We need the shaft that carries one end of a tilting cradle and joins it to its drive wheel and clamp. Distances run back from the cradle's face.

- Cradle: 60 mm bore, 6 deep, and eight M8 threads on a 118 circle.
- Bearing cap: front face at 24, holding a 100 mm lip seal with its lip at 34.
- Crossed roller bearing, bore 90: from 38 to 54.
- Drive wheel, slid on from the tail: bore 90 from 54 to 78, then 55.5. Ten M8 screws and two opposite 8 mm dowels, equally spaced on a 73 circle, pull it against the shaft at 78.
- Seal hub: bore 55 over the last 14 mm, ending at 158, with four M5 screws on a 45 circle.

The clamp puts 700 Nm through the shaft, and the bearing carries 5,700 N of the load on the table. Oil inside, coolant outside. One per table, 300 a year.

Since the wheel slides on from the tail, the diameters step up towards the cradle: 55, 90, 100, then a 136 flange. It is turned from 42CrMo4 bar, the seal land induction hardened and the seats ground.

Wheel and bearing share one 90 mm seat, ground to the gauged bearing with 0.002 mm of play, so they run true to each other. The bearing stops against the 100 mm nose, which is also the seal's land. The wheel bolts to the step at the seat's rear end.

The flange is 14 mm thick. On the 118 circle, M8 heads clear both nose and rim by 2.5 mm, and they stay 2 mm off the bearing cap. A 5 mm pilot centres the shaft in the cradle.

Strength is no issue: even the 65 mm core inside the wheel's screw holes sees only 700 Nm / 53,900 mm³ = 13 MPa. A 20 mm bore runs through.

The model, in OpenSCAD:

```openscad
// Tilt shaft. Z points towards the cradle, whose face is at z = 88; the brief's distances run back from there.

$fn = 180;
eps = 0.01;

FIT = 0.04;
PITCH = [[5, 0.8], [8, 1.25]];
CORE = [[5, 4.2], [8, 6.8]];
TAP_DEPTH = [[5, 10], [8, 19]];
CLEAR_8 = 9;
PIN_D = 8;
PIN_IN = 11;
BEARING_Z = 34;
BEARING_W = 16;
BEARING_TOP = BEARING_Z + BEARING_W;
TAIL_D = 55;
BEARING_BORE = 90;
NOSE_D = 100;
WHEEL_SEAT = 10;
SEAT_PLAY = 0.002;
TAIL_FIT = TAIL_D - FIT;
SEAT_FIT = BEARING_BORE - SEAT_PLAY;
BOSS_FLOOR = -70;
SHAFT_BORE = 20;
FLANGE_D = 136;
FLANGE_Z = [74, 88];
PILOT_D = 60;
PILOT_H = 5;

function polar(r, angle) = [r * cos(angle), r * sin(angle)];

function circle_of(d, count, start = 0) =
    [for (i = [0 : count - 1]) polar(d / 2, start + 360 * i / count)];

HUB_LARGE = circle_of(45, 4, 18);
SHAFT_SCREWS = circle_of(118, 8, 22.5);
WHEEL_HOLES = circle_of(73, 12);
WHEEL_PINS = [for (i = [0 : 11]) if (i % 6 == 0) WHEEL_HOLES[i]];
WHEEL_SCREWS = [for (i = [0 : 11]) if (i % 6 != 0) WHEEL_HOLES[i]];

// Point at a distance from a towards b
function toward(a, b, distance) = a + distance * (b - a) / norm(b - a);

// Half section of a turned piece; each corner is [diameter, z] or [diameter, z, chamfer].
module section(corners) {
    n = len(corners);
    p = [for (c = corners) [c[0] / 2, c[1]]];
    polygon([
        for (i = [0 : n - 1])
            each len(corners[i]) == 3
                ? [toward(p[i], p[(i + n - 1) % n], corners[i][2]),
                   toward(p[i], p[(i + 1) % n], corners[i][2])]
                : [p[i]]
    ]);
}

// Holes that open at z and run upwards
module drill(points, z, d, depth) {
    for (p = points)
        translate([p[0], p[1], z - eps])
            cylinder(d = d, h = depth + eps);
}

function core_depth(d, depth) = depth + 3 * lookup(d, PITCH);

module tap(points, z, d) {
    depth = lookup(d, TAP_DEPTH);
    drill(points, z, d, depth);
    drill(points, z, lookup(d, CORE), core_depth(d, depth));
}

// Tail, the shoulder to which the wheel is bolted and dowelled, one seat for wheel and bearing, then the nose.
module main_shaft(bore, tail, nose) {
    difference() {
        rotate_extrude()
            section(concat([
                [bore, tail, 1],
                [TAIL_FIT, tail, 1],
                [TAIL_FIT, WHEEL_SEAT],
                [SEAT_FIT, WHEEL_SEAT, 1],
                [SEAT_FIT, BEARING_TOP],
                [NOSE_D, BEARING_TOP, 1]
            ], nose));
        tap(WHEEL_SCREWS, WHEEL_SEAT, 8);
        drill(WHEEL_PINS, WHEEL_SEAT, PIN_D, PIN_IN + 1);
    }
}

z0 = FLANGE_Z[0];
z1 = FLANGE_Z[1];

difference() {
    main_shaft(SHAFT_BORE, BOSS_FLOOR, [
        [NOSE_D, z0],
        [FLANGE_D, z0, 1],
        [FLANGE_D, z1, 1],
        [PILOT_D - FIT, z1],
        [PILOT_D - FIT, z1 + PILOT_H, 1],
        [SHAFT_BORE, z1 + PILOT_H]
    ]);
    drill(SHAFT_SCREWS, z0, CLEAR_8, z1 - z0 + eps);
    tap(HUB_LARGE, BOSS_FLOOR, 5);
}
```
